The shaft of a small gearmotor must turn a crank without carrying the side loads of a patient's hand; this piece stands between them. From the gearhead's face, its 6 mm shaft is 20 mm long, with a flat 2.4 mm from the centre. The motor's mount leaves a 25 mm bore free from 3.5 mm on. A crossed roller bearing with a 20 mm bore lies from 6 to 11 mm, then a spacer washer, 16.1 mm inside and 23 outside, to 13 mm. The crank's 16 mm seat begins there and is 16.5 mm deep; it ends in a 3.5 mm web with a hole for an M8 countersunk screw, and a set screw reaches in from its side at 26 mm. Peak torque is 4.1 N m, in both directions and without play, and 50 N at the hand tilts the shaft with up to 5.5 N m. Ten a year, in dry rooms.

The small D-shaped bore settles the material. 4.1 N m on a flat only 3.6 mm wide and, short of the set screw's hole, 10 mm long means about 190 MPa on average and twice that at the edge, so I use 42CrMo4 bar at 30 HRC, turned and broached.

A 23 mm shoulder stands under the bearing, followed by a 20 mm k5 journal and a 16 mm spindle. The journal ends 0.1 mm short of the bearing's face, so the M8 end screw clamps crank, washer and inner ring against the shoulder. At 8 kN, friction there holds 0.15 x 8 kN x 10 mm = 12 N m.

An M5 set screw at 16.2 mm presses on the motor shaft's flat and takes out the bore's play. It lies inside the crank's seat, so it goes in first. The spindle ends at 29 mm, half a millimetre short of the crank's web, and a flat over its last 7 mm takes the crank's set screw.

The model, in OpenSCAD:

```openscad
// Flexion stub.

$fn = 96;

eps = 0.01;

CORE_8 = 6.8; // core hole of an M8 thread
LEAD_IN = 0.5;
FLEXION_BEARING = [20, 31, 5, 23.5];
JOURNAL_GRIP = 0.006; // k5; the seats are H7
BAR_T = 12;
BAR_LIP_T = 1;
SPINDLE_D = 16;
SPINDLE_FLAT = 7;
SPINDLE_PLAY = 0.02;
D_BORE_PLAY = 0.03;
FLEXION_STUB_FROM = 4;
STUB_END = 29;
STUB_LOCK_Z = 16.2;
STUB_SHOULDER = 23;
STUB_FLAT_L = 7;
STUB_THREAD = 10;
STUB_DRILLED = 12;
STUB_MOUTH = 10.6;
SMALL_SHAFT = [6, 20, 2.4]; // diameter, length, flat

FLEXION_SEAT = BAR_T - BAR_LIP_T - FLEXION_BEARING[2];

// A round hole from the origin down -z.
module bore(d, depth) {
    translate([0, 0, -depth])
        cylinder(d = d, h = depth + eps);
}

// A 90 degree cone that opens a hole of d to this width.
module sink(d, width) {
    depth = (width - d) / 2;
    translate([0, 0, -depth])
        cylinder(r1 = d / 2, r2 = width / 2 + eps, h = depth + eps);
}

// A close sliding fit on the gearhead's shaft and its flat.
module d_section(shaft) {
    d = shaft[0];
    flat = shaft[2];
    difference() {
        circle(d = d + D_BORE_PLAY);
        translate([flat + D_BORE_PLAY / 2, -d / 2])
            square(d);
    }
}

// The half section (radius, z) of the stub.
module stub_profile(start, bearing, under) {
    r = (bearing[0] + JOURNAL_GRIP) / 2;
    spindle = (SPINDLE_D - SPINDLE_PLAY) / 2;
    c = 0.3;
    over = under + bearing[2] - 0.1;
    polygon([
        [0, start],
        [STUB_SHOULDER / 2, start],
        [STUB_SHOULDER / 2, under],
        [r, under],
        [r, over - c],
        [r - c, over],
        [spindle, over],
        [spindle, STUB_END - LEAD_IN],
        [spindle - LEAD_IN, STUB_END],
        [0, STUB_END]
    ]);
}

module stub(start, bearing, under, shaft, flat_side) {
    difference() {
        rotate_extrude()
            stub_profile(start, bearing, under);

        linear_extrude(STUB_END)
            d_section(shaft);

        translate([0, 0, STUB_END]) {
            bore(CORE_8, STUB_DRILLED);
            bore(8, STUB_THREAD);
            sink(8, STUB_MOUTH);
        }

        // Lock screw
        translate([SPINDLE_D / 2, 0, STUB_LOCK_Z])
            rotate([0, 90, 0])
                bore(5, SPINDLE_D / 2);

        // Flat on the spindle
        translate([
            -SPINDLE_D / 2 - eps,
            flat_side * (SPINDLE_FLAT + SPINDLE_D / 2) - SPINDLE_D / 2,
            STUB_END - STUB_FLAT_L
        ])
            cube([SPINDLE_D + 2 * eps, SPINDLE_D, STUB_FLAT_L + eps]);
    }
}

stub(FLEXION_STUB_FROM, FLEXION_BEARING, FLEXION_SEAT, SMALL_SHAFT, flat_side = -1);
```
